The front bracket closes the drive end of a washed-down 2 kW servo motor, holds its front bearing and bolts it to the machine through a 90 mm square flange, with an 80 h7 pilot 5 mm high and four M6 screws on a 100 mm circle at 45°, driven from behind. Measured rearwards from the flange face, a 47 × 14 mm bearing starts at 0.5 mm, under a 66 mm seal carrier that clamps it with four M3 screws on a 58.5 mm circle at 45° and has a 1.5 mm O-ring beneath; the frame starts at 10 mm, with an 82 mm bore and M4 threads on a 95 mm circle at 30° and every 90° on; posts of the winding start at 14.5 mm between radii 36 and 38 mm, and the rest of the winding at 18.5 mm. The bearing brings 409 N across and, with its preload, up to 344 N along, the mounting 19.1 N·m, and 12,000 are needed a year.

Two locating diameters, a bearing seat and many holes at 12,000 a year suit an A380 die casting, machined only where it mates. Bearing seat and pilot open to the same side, so one clamping can turn both true to each other.

The seat ends in a shoulder 2 mm thick. The carrier's four M3 screws press the bearing against it with up to about 8 kN, which shears it with 8,000 / (π × 47 × 2) = 27 MPa; the thrust adds about 1 MPa. Bending governs: the shoulder is a ledge 3 mm wide, and loaded in its middle it sees 8,344 / (π × 47) × 1.5 × 6 / 2² = 127 MPa, under the 160 MPa or so at which A380 yields. The floor under the carrier lies 0.2 mm below the bearing's face, so the carrier clamps the bearing and not the casting.

A spigot of 81.96 mm enters the frame, with an O-ring groove beside it. The corners are 7.5 mm thick and hollowed behind for the M6 heads. The M4 heads sink into notches 6 mm deep, which leaves 4 mm of metal under them and keeps the flange face free. The die parts at the rear of the corners' 7.5 mm. Over the 3 mm of casting behind that, upright walls would drag as the casting leaves the die, so the outer sides and the hollows for the M6 heads have 1° of draft toward the rear, which takes up to 0.05 mm off each wall.

Behind the web the casting is hollow. Eight ribs tie the bearing hub to the rim, and four of them run into the M3 bosses.

The part in FreeCAD (millimetres):

```python
"""Front bracket. z = 0 is the flange face and z points toward the shaft's tip, so what lies behind the face is negative."""

import math
import FreeCAD as App
import Part
from FreeCAD import Vector

FLANGE, FLANGE_CORNERS, FLANGE_T = 90, 118, 7.5
MOUNT_PCD, MOUNT_HOLE = 100, 6.6
PILOT_D, PILOT_H = 80, 5  # h7
FRAME_AT = -10
STOCK = 0.5  # on machined faces
DRAFT = 1
CORE_DRAFT = 2
EDGE = 0.4  # lead-in of bores and spigots
SPIGOT_PLAY = 0.04
CORE_PIN, CORE_PCD = 5, 94  # they core the thick metal beside the corners
THREADS = {2.5: (0.45, 2.9), 3: (0.5, 3.4), 4: (0.7, 4.5)}
RUN_OUT = 3  # pitches drilled past the thread
POINT = 140  # of the drills
GROOVE_W = 2
GROOVE_H = 1.15
BORE = 82
FLUTE_R = 44.5
TIE_PCD = 95
FRONT_TIE_ANGLE = 30
REAR_TIE_ANGLE = 60
TIE_NOTCH_R = 4.8
SPIGOT_H, SPIGOT_BORE = 2.5, 78.6
FRONT_BEARING, FRONT_BEARING_AT = (20, 47, 14, 28.6, 1), -0.5
EAR_WALL = 33
FRONT_NOTCH_AT = -6
FRONT_WEB_AT, FRONT_RIB_AT, FRONT_RIB_T = -4.5, -11.5, 2.5
FRONT_HUB_D, FRONT_HUB_AT, FRONT_HUB_BORE = 55, -16.5, 41
BOSS_D = 7  # round an M3 thread
CARRIER_D = 66
CARRIER_PCD = 58.5
CARRIER_NIP = 0.2
CARRIER_TAP = 7
ORIGIN, UP, DOWN = Vector(0, 0, 0), Vector(0, 0, 1), Vector(0, 0, -1)


def slope(degrees):
    return math.tan(math.radians(degrees))


def polar(radius, degrees):
    return radius * math.cos(math.radians(degrees)), radius * math.sin(math.radians(degrees))


def circle_of(pcd, count, first):
    return [polar(pcd / 2, first + 360 / count * k) for k in range(count)]


MOUNT_HOLES = circle_of(MOUNT_PCD, 4, 45)
FRONT_CORES = circle_of(CORE_PCD, 4, REAR_TIE_ANGLE - 1)
FRONT_TIES = circle_of(TIE_PCD, 4, FRONT_TIE_ANGLE)
CARRIER_SCREWS = circle_of(CARRIER_PCD, 4, 45)


def half_section(points):
    """The section (radius, z) of something round."""
    corners = [Vector(r, 0, z) for r, z in points]
    return Part.Face(Part.makePolygon(corners + corners[:1]))


def turn(section):
    return section.revolve(ORIGIN, UP, 360)


def tapped(size, depth):
    """A blind tapped hole that goes down from z = 0."""
    core, bottom = (size - THREADS[size][0]) / 2, depth + RUN_OUT * THREADS[size][0]
    return turn(half_section([(0, 1), (size / 2, 1), (size / 2, -depth), (core, -depth), (core, -bottom), (0, -bottom - core / slope(POINT / 2))]))


def core_pin(mouth, depth, at, way):
    """A cast hole that goes from its mouth at a point into the metal."""
    return Part.makeCone(mouth / 2, mouth / 2 - depth * slope(CORE_DRAFT + 1), depth, at, way)


def ring_groove(inner, z, into):
    """The section of an O-ring's groove in a face at z; into: the way that it is sunk."""
    return half_section([(inner / 2, z), (inner / 2 + GROOVE_W, z), (inner / 2 + GROOVE_W, z + into * GROOVE_H), (inner / 2, z + into * GROOVE_H)])


def notches(centres, radius, outward):
    """Round-ended notches for screw heads, each open toward outward(centre)."""
    def outline(r, z):
        a, b = Vector(0, r, z), Vector(0, -r, z)
        c, d = Vector(2 * radius, -r, z), Vector(2 * radius, r, z)
        return Part.Wire([
            Part.Arc(a, Vector(-r, 0, z), b).toShape(),
            Part.LineSegment(b, c).toShape(),
            Part.LineSegment(c, d).toShape(),
            Part.LineSegment(d, a).toShape(),
        ])

    flare = (STOCK - FRONT_NOTCH_AT) * slope(CORE_DRAFT + 1)
    notch = Part.makeLoft([outline(radius, FRONT_NOTCH_AT), outline(radius + flare, STOCK)], True, True)
    return [notch.rotated(ORIGIN, UP, outward((x, y))).translated(Vector(x, y, 0)) for x, y in centres]


def to_side(point):
    return round(math.degrees(math.atan2(point[1], point[0])) / 90) * 90


def frame_outline(inset, z):
    """The outline behind the flange, between the ears."""
    side, ear = FLANGE / 2 - inset, EAR_WALL - inset
    flute = MOUNT_PCD / 2 - FLUTE_R + inset  # room for the heads of the mounting screws
    centre = MOUNT_HOLES[0][0]
    end = centre + math.sqrt(flute ** 2 - (centre - ear) ** 2)
    middle = polar(MOUNT_PCD / 2 - flute, 45)
    corner = [Vector(side, ear, z), Vector(end, ear, z), Vector(middle[0], middle[1], z),
              Vector(ear, end, z), Vector(ear, side, z), Vector(-ear, side, z)]
    edges = []
    for k in range(4):
        a, b, c, d, e, f = [App.Rotation(UP, 90 * k).multVec(p) for p in corner]
        edges += [
            Part.LineSegment(a, b).toShape(),
            Part.Arc(b, c, d).toShape(),
            Part.LineSegment(d, e).toShape(),
            Part.LineSegment(e, f).toShape(),
        ]
    return Part.Wire(edges)


def rib_outline(start, end, width, z):
    return Part.makePolygon([Vector(start, -width / 2, z), Vector(end, -width / 2, z), Vector(end, width / 2, z),
                             Vector(start, width / 2, z), Vector(start, -width / 2, z)])


def front_bracket_casting():
    seat, hub, rim = FRONT_BEARING[1] / 2 - STOCK, FRONT_HUB_D / 2, SPIGOT_BORE / 2
    floor, shoulder, tip = FRONT_BEARING_AT - CARRIER_NIP + STOCK, FRONT_BEARING_AT - FRONT_BEARING[2] + STOCK, FRAME_AT - SPIGOT_H - STOCK

    half, inset = FLANGE / 2, (FLANGE_T + STOCK) * slope(DRAFT)
    flange = Part.makeWedge(-half, -FLANGE_T, -half, -half + inset, -half + inset,
                            half, STOCK, half, half - inset, half - inset).rotated(ORIGIN, Vector(1, 0, 0), 90)
    casting = flange.common(Part.makeCone(FLANGE_CORNERS / 2, FLANGE_CORNERS / 2 - inset, FLANGE_T + STOCK, Vector(0, 0, -FLANGE_T)))

    frame_end = FRAME_AT - STOCK
    inset = (-FLANGE_T - frame_end) * slope(DRAFT)
    casting = casting.fuse(Part.makeLoft([frame_outline(0, -FLANGE_T), frame_outline(inset, frame_end)], True, True))  # the die parts at -FLANGE_T
    casting = casting.fuse(turn(half_section([(0, 0), (PILOT_D / 2 + STOCK + 0.15, 0), (PILOT_D / 2 + STOCK, PILOT_H), (0, PILOT_H)])))
    casting = casting.fuse(turn(half_section([(0, FRAME_AT), (BORE / 2 + STOCK + 0.1, FRAME_AT), (BORE / 2 + STOCK, tip), (0, tip)])))
    casting = casting.removeSplitter()

    # hollow behind the web, with hub, ribs and screw bosses
    hollow = turn(half_section([(hub + 0.5, FRONT_WEB_AT), (rim - 0.5, FRONT_WEB_AT), (rim, tip), (hub + 0.17, tip)]))
    hollow = hollow.makeFillet(1, [e for e in hollow.Edges if abs(e.CenterOfMass.z - FRONT_WEB_AT) < 0.01])
    casting = casting.cut(hollow)
    casting = casting.fuse(turn(half_section([(0, tip), (hub + 0.17, tip), (hub + 0.1, FRONT_HUB_AT + 2), (hub - 2, FRONT_HUB_AT), (0, FRONT_HUB_AT)])))
    inset = (FRONT_WEB_AT - FRONT_RIB_AT) * slope(CORE_DRAFT + 1)
    width = FRONT_RIB_T + 0.7
    rib = Part.makeLoft([rib_outline(hub - 1, rim + 1, width, FRONT_WEB_AT),
                         rib_outline(hub - 1 + inset, rim + 1 - inset, width - 2 * inset, FRONT_RIB_AT)], True, True)
    casting = casting.fuse([rib.rotated(ORIGIN, UP, 45 * k) for k in range(8)]).removeSplitter()
    casting = casting.fuse([Part.makeCone(BOSS_D / 2, BOSS_D / 2 + 0.4, FRONT_WEB_AT - FRONT_RIB_AT, Vector(x, y, FRONT_RIB_AT))
                            for x, y in CARRIER_SCREWS]).removeSplitter()
    casting = casting.cut(turn(half_section([
        (0, PILOT_H), (CARRIER_D / 2 - STOCK, PILOT_H), (CARRIER_D / 2 - STOCK - 0.3, floor), (seat, floor), (seat - 0.5, shoulder),
        (FRONT_HUB_BORE / 2, shoulder), (FRONT_HUB_BORE / 2 - 0.1, FRONT_HUB_AT), (0, FRONT_HUB_AT)])))
    casting = casting.cut(notches(FRONT_TIES, TIE_NOTCH_R - 0.3, to_side))
    casting = casting.cut([core_pin(MOUNT_HOLE - STOCK, FLANGE_T + STOCK, Vector(x, y, STOCK), DOWN) for x, y in MOUNT_HOLES])
    casting = casting.cut([core_pin(CORE_PIN, FLANGE_T + STOCK, Vector(x, y, frame_end), UP) for x, y in FRONT_CORES])  # under the frame's end
    return casting


def spigot_cut(face, way):
    """What the lathe takes off a bracket round the spigot that enters the frame; way: the way that the spigot points."""
    r, tip = (BORE - SPIGOT_PLAY) / 2, face + way * SPIGOT_H
    return half_section([(FLANGE, face), (r, face), (r, tip - way * EDGE), (r - EDGE, tip), (SPIGOT_BORE / 2 - 1, tip), (SPIGOT_BORE / 2 - 1, tip + way), (FLANGE, tip + way)])


def through_hole(radius, x, y):
    return Part.makeCylinder(radius, 40, Vector(x, y, -25))


floor, seat, shoulder = FRONT_BEARING_AT - CARRIER_NIP, FRONT_BEARING[1] / 2, FRONT_BEARING_AT - FRONT_BEARING[2]
gland = FRONT_BEARING_AT - GROOVE_H  # the O-ring lies round the bearing's outer ring
bracket = front_bracket_casting()
bracket = bracket.cut(turn(half_section([(FLANGE, 0), (PILOT_D / 2, 0), (PILOT_D / 2, PILOT_H - EDGE), (PILOT_D / 2 - EDGE, PILOT_H), (FLANGE, PILOT_H)])))
bracket = bracket.cut(turn(half_section([
    (0, PILOT_H), (CARRIER_D / 2 + EDGE, PILOT_H), (CARRIER_D / 2, PILOT_H - EDGE), (CARRIER_D / 2, floor), (seat + GROOVE_W, floor), (seat + GROOVE_W, gland),
    (seat + EDGE, gland), (seat, gland - EDGE), (seat, shoulder), (0, shoulder)])))
bracket = bracket.cut(turn(spigot_cut(FRAME_AT, -1)))
bracket = bracket.cut(turn(ring_groove(BORE - SPIGOT_PLAY, FRAME_AT, 1)))
bracket = bracket.cut([through_hole(MOUNT_HOLE / 2, x, y) for x, y in MOUNT_HOLES])
bracket = bracket.cut([through_hole(THREADS[4][1] / 2, x, y) for x, y in FRONT_TIES])
bracket = bracket.cut([tapped(3, CARRIER_TAP).translated(Vector(x, y, floor)) for x, y in CARRIER_SCREWS])

result = bracket.removeSplitter()
Part.show(result)
```
